A hand lever for a quarter-turn vacuum valve. Distances are from the stem's axis.

- It is held by the hub's M7 x 0.75 thread, which runs radially from 11.2 mm in to 3.5 mm.
- It must also clamp the hub to the stem: the stem's surface is at 3.47 mm, and the tightening torque is 5 Nm.
- Turning the valve takes 0.4 Nm; the hand should need no more than 20 N.
- A person may lean on its end with 100 N.
- Its direction shows whether the valve is open, so it should be seen from a distance.
- 300 a year, used indoors in air.

The lever doubles as the hub's set screw. Its M7 stud is 8.5 mm long and meets the stem while the lever's root is still 0.8 mm clear of the hub, so all the tightening goes into the clamp.

A reach of 46 mm turns 0.4 Nm into 9 N at the hand. Leaning with 100 N bends the stud at the hub's face: 100 × 34.8 mm / 22 mm³ = 158 MPa at the thread's core. 7075-T6 yields near 500 MPa, so this leaves a factor of three.

I turn it from 14 mm hexagon bar. It swells from 7 mm at the root to 15.2 mm near the end, which fits the fingers. The bar's flats survive on the thick part and take the spanner for the 5 Nm. The end is rounded. Green paint makes it visible, with the thread masked.

The model, in OpenSCAD:

```openscad
// Lever. z = 0 is its root, 12 mm from the stem's axis; +z points to the tip.

$fn = 96;

CHAMFER = 0.5;
RUNNING = 0.06;  // the stem's diameter is this much under its 7 mm guide bore
GUIDE_D = 7;
JOURNAL_D = GUIDE_D - RUNNING;
LEVER_ROOT = 12;
LEVER_REACH = 46;
LEVER_AF = 14;
LEVER_D = 15.2;
CONE_L = 25;
TIP_RISE = 3.6;
LEVER_L = LEVER_REACH - LEVER_ROOT;
STUD_D = 7;
STUD_L = LEVER_ROOT - JOURNAL_D / 2;

TIP_R = (pow(LEVER_D / 2, 2) + pow(TIP_RISE, 2)) / (2 * TIP_RISE);  // radius of the domed tip
TIP_ANGLE = asin(LEVER_D / 2 / TIP_R);  // from the axis to the brow
TIP_STEPS = 24;
eps = 0.01;

module profile() {
    polygon(concat(
        [
            [0, -STUD_L],
            [STUD_D / 2 - CHAMFER, -STUD_L],
            [STUD_D / 2, -STUD_L + CHAMFER],
            [STUD_D / 2, 0],
            [LEVER_D / 2, CONE_L]
        ],
        // the dome, from the brow up to the axis
        [for (i = [0 : TIP_STEPS])
            let (a = TIP_ANGLE * (1 - i / TIP_STEPS))
            [TIP_R * sin(a), LEVER_L - TIP_R + TIP_R * cos(a)]]
    ));
}

module lever() {
    intersection() {
        rotate_extrude() profile();
        // the bar's flats take a spanner
        translate([0, 0, -STUD_L - eps])
            cylinder(d = LEVER_AF / cos(30), h = STUD_L + LEVER_L + 2 * eps, $fn = 6);
    }
}

lever();
```
